The shaft of our outrunner joins bell, bearings and propeller. Heights are from the motor's mounting face.

- Bearings with 5 mm bores at 3 to 8 and 11.5 to 16.5 mm; inner rings 6.9 mm across
- Bell cap with a 5.00 mm bore, from 17.2 to 21 mm, put on from above; it must pass 0.38 N m
- Propeller hub, 7 mm high, standing on the cap, with a bore reamed to 5.00 mm, pushed on by hand
- M5 flanged lock nut on the hub, 6.5 mm high, which must be fully engaged
- Below, an M3 x 5 button screw (head 1.65 mm high) and a 0.5 mm washer squeeze an O-ring of 1 mm section against the lower inner ring. Nothing may project below the mounting face.

The propeller pulls up with 27 N at up to 28,900 rpm. Outdoor use. We need 1,600 a year.

Everything stacks on one axis, so I turn the shaft from 303 stainless, which cuts well and resists rust, and grind the fits.

From the bottom up:
- The end is at 2.2 mm. Head and washer take 2.15 mm, so the screw just stays inside the face, and the O-ring is squeezed to 0.8 mm. The M3 thread is 6 mm deep for the 4.5 mm of screw that enters.
- The 5.00 mm journal carries both bearings.
- A collar, 6.8 mm across and 0.7 mm thick, fills the gap between upper bearing and cap. It touches only the inner ring.
- The cap's seat is 5.04 mm, a press of 0.04 mm.
- The propeller's seat is 4.99 mm over 5 mm of length. The hub goes on by hand, and the cap passes over it before it is pressed.
- After a 3.9 mm relief, the M5 thread starts 0.5 mm below the hub's top. It ends at 35.5 mm, 1 mm above the nut.

The top end has a 2 mm hole, 4 mm deep.

The model, in build123d:

```python
"""Motor shaft. A collar lies between bearing and cap; the cap is pressed on above it."""

import math
from build123d import *

M3_CORE = 2.5
TUBE_TOP = 16.5
CAP_UNDER = 17.2
SEAT_Z = 21
SHAFT_D, SHAFT_PROUD, SHAFT_THREAD = 5, 14.5, 8  # M5 propeller shaft
JOURNAL_D, CAP_FIT_D, HUB_FIT_D, COLLAR_D, SHAFT_Z = 5, 5.04, 4.99, 6.8, 2.2
SHAFT_TAPPED, SHAFT_DRILLED, SHAFT_HOLLOW, RELIEF_D, RELIEF_W = 6, 8, 4, 3.9, 1.5
CHAMFER = 0.3


def drilled_end(radius, depth, z=0, way=1):
    """The section of a drill's end, from the wall to the point."""
    return [(radius, z + way * depth), (0, z + way * (depth + radius / math.tan(math.radians(59))))]


def turned(profile):
    """A piece revolved about z from its half section (radius, height)."""
    with BuildPart() as piece:
        with BuildSketch(Plane.XZ):
            Polygon(*profile, align=None)
        revolve(axis=Axis.Z)
    return piece.part


def tapped_m3(tapped, drilled, z=0, way=1):
    """The section of a blind M3 hole, from its mouth to its point."""
    return [(1.5, z), (1.5, z + way * tapped), (M3_CORE / 2, z + way * tapped), *drilled_end(M3_CORE / 2, drilled, z, way)]


SHAFT_TOP = SEAT_Z + SHAFT_PROUD
RELIEF_Z = SHAFT_TOP - SHAFT_THREAD

r, journal, fit, hub = SHAFT_D / 2, JOURNAL_D / 2, CAP_FIT_D / 2, HUB_FIT_D / 2

result = turned([*reversed(tapped_m3(SHAFT_TAPPED, SHAFT_DRILLED, SHAFT_Z)), (journal - CHAMFER, SHAFT_Z), (journal, SHAFT_Z + CHAMFER), (journal, TUBE_TOP),
               (COLLAR_D / 2, TUBE_TOP), (COLLAR_D / 2, CAP_UNDER), (fit, CAP_UNDER), (fit, SEAT_Z), (hub, SEAT_Z), (hub, RELIEF_Z - RELIEF_W),
               (RELIEF_D / 2, RELIEF_Z - RELIEF_W), (RELIEF_D / 2, RELIEF_Z), (r, RELIEF_Z), (r, SHAFT_TOP - 0.5), (r - 0.5, SHAFT_TOP),
               (1, SHAFT_TOP), *drilled_end(1, SHAFT_HOLLOW, SHAFT_TOP, -1)])
```
